Coolant mist and dust must stay out of the wiring space in a robot's cast foot, at the joint between the foot and a 2 mm sheet-metal cover that six M3 screws on a 107 mm circle pull up from below. With the stand's surface as zero, the foot's flat seat lies at 7 mm and runs from an opening 89 mm across to a wall 99 mm across, while the cover stops metal to metal at 5 mm. Nothing moves once it is closed, the cover comes off now and then for repair, the screws must close it without bowing the sheet, and the yearly need is 500.

Between seat and cover there are 2 mm to fill, and the thin cover can't push hard. I therefore choose soft closed-cell foam. Solid rubber squeezed as far would bow the sheet between screws. The foam is nitrile (NBR/PVC), because EPDM foam, though just as soft, swells and softens in the mineral oil that many coolants carry.

The ring is cut from 3 mm sheet, so closing the cover squeezes it by a third. The metal stop sets that squeeze, whatever the technician's hand does on the screws.

It measures 90 mm inside and 98 mm outside. That gives a 4 mm wide seal, with 0.5 mm to the opening's edge and 0.5 mm to the outer wall, so it drops in easily and doesn't hang into the wiring space. The screws stand outside it, so it needs no holes. A plain ring suits a simple steel-rule die, which is cheap enough for 500 a year.

CAD program (build123d, mm):

```python
"""Base gasket, drawn before it is squeezed; z = 0 is the cover's upper face, 5 mm above the stand."""

from build123d import *

GASKET_SHEET = 3  # soft closed-cell nitrile foam (NBR/PVC), which withstands oily coolant
BASE_ROOM_R = 45
COVER_GASKET_R = 49


def section(corners):
    """Half section through (r, z) corners; a third number is a chamfer there or, if negative, a radius."""
    with BuildSketch(Plane.XZ) as half:
        Polygon(*[c[:2] for c in corners], align=None)
        for r, z, size in (c for c in corners if len(c) == 3):
            corner = half.vertices().sort_by_distance((r, z))[0]
            chamfer(corner, size) if size > 0 else fillet(corner, -size)
    return half.sketch.face()


def ring(inner, outer, low, high, edge=0):
    corners = [(inner, low), (outer, low), (outer, high), (inner, high)]
    return section([(*c, edge) if edge and c[0] else c for c in corners])


with BuildPart() as gasket:
    revolve(ring(BASE_ROOM_R, COVER_GASKET_R, 0, GASKET_SHEET), Axis.Z)

result = gasket.part
```
